Please design the joint that holds and aims a solder needle. It pivots on a block at the end of a straight arm and is clamped there by hand after aiming.

The datum is the pivot: an M3 thread square to a flat cheek on the block. The needle's shank is 5 mm in diameter. Its axis runs parallel to the cheek, 5 mm off it, and passes 8 mm from the pivot. It must slide lengthwise to set its depth, then lock. The needle's angle to the arm's axis has to be adjustable from 45 to 71 degrees, and no further either way. The block has a shoulder for this: a plane square to the arm's axis, 5.5 mm from the pivot, on the side away from the needle.

Wire pushes through with up to 20 N. The iron beside it is hot, and flux settles on everything. 300 pieces a year.

Both functions fit in one 10 mm thick plate of 6061, lying flat on the cheek. That thickness puts the 5.1 mm needle bore in the middle, 5 mm off the cheek, with 2.45 mm of wall on either side. The pivot hole is 3.1 mm, 8 mm away.

The swing is limited by the shape of the heel. Its flat lies 4.5 mm from the pivot and is 9.9 mm wide, parallel to the shoulder when the needle stands at 58 degrees. Turned 13 degrees either way, one of its corners reaches 5.5 mm and meets the shoulder: at 45 and at 71 degrees. No pin is needed.

An M3 thread enters from the end face and meets the needle bore after 4.45 mm, so a set screw locks the depth. The outline is milled from plate; the needle's bore and its thread are drilled in a jig.

The part in build123d (millimetres):

```python
"""Needle swivel. About the needle's axis. The corners of its heel meet the block's shoulder at the ends of the swing."""

import math
from build123d import *

X, Y, Z = (1, 0, 0), (0, 1, 0), (0, 0, 1)
CUT = Mode.SUBTRACT
STANDING = (Align.CENTER, Align.CENTER, Align.MIN)
NEEDLE_LEAN = 49
SWIVEL_ARM, SWIVEL_HALF, SWIVEL_ROOM, SWIVEL_SWING = 8, 5, 5.5, (-4, 22)  # the pivot lies beside the needle, under the block's shoulder


def frame(origin, x_dir=X, z_dir=Z):
    return Plane(origin, x_dir=x_dir, z_dir=z_dir).location


def pointing(origin, z_dir):
    return frame(origin, Y if abs(z_dir[0]) > 0.5 else X, z_dir)


def boss(d, length, way, *starts, mode=Mode.ADD):
    with Locations(*[pointing(p, way) for p in starts]):
        Cylinder(d / 2, length, align=STANDING, mode=mode)


def bore(d, depth, way, *starts):
    boss(d, depth, way, *starts, mode=CUT)


def outline(corners):
    """A sketch through corners (a, b), or (a, b, radius) where they are rounded."""
    with BuildSketch(mode=Mode.PRIVATE) as sketch:
        Polygon(*[c[:2] for c in corners], align=None)
        for a, b, radius in (c for c in corners if len(c) == 3):
            fillet(sketch.vertices().sort_by_distance((a, b, 0))[0], radius)
    return sketch.sketch


def prism(sketch, way, span, mode=Mode.ADD):
    """Extrudes a sketch along X (drawn in y, z), Y (in x, z) or Z (in x, y)."""
    plane = {X: Plane.YZ.offset(span[0]), Y: Plane.XZ.offset(-span[0]), Z: Plane.XY.offset(span[0])}[way]
    extrude(plane * sketch, amount=span[1] - span[0], dir=way, mode=mode)


half, swing = 4.5, math.radians(SWIVEL_SWING[1] - SWIVEL_SWING[0]) / 2
lean, heel = math.radians(NEEDLE_LEAN + sum(SWIVEL_SWING) / 2), (SWIVEL_ROOM - half * math.cos(swing)) / math.sin(swing)
corners = [(SWIVEL_ARM + half * math.sin(lean) + s * heel * math.cos(lean), half * math.cos(lean) - s * heel * math.sin(lean)) for s in (1, -1)]
with BuildPart() as swivel:
    prism(outline([(-7, -half, 1), (SWIVEL_ARM + 3, -half, 2), *corners, (-7, half, 1)]), Y, (-SWIVEL_HALF, SWIVEL_HALF))
    bore(5.1, 20, Z, (0, 0, -10))
    bore(3.1, 2 * SWIVEL_HALF, Y, (SWIVEL_ARM, -SWIVEL_HALF, 0))
    bore(3, 7, X, (-7, 0, 0))  # M3: the needle slides to depth and is set

result = swivel.part
```
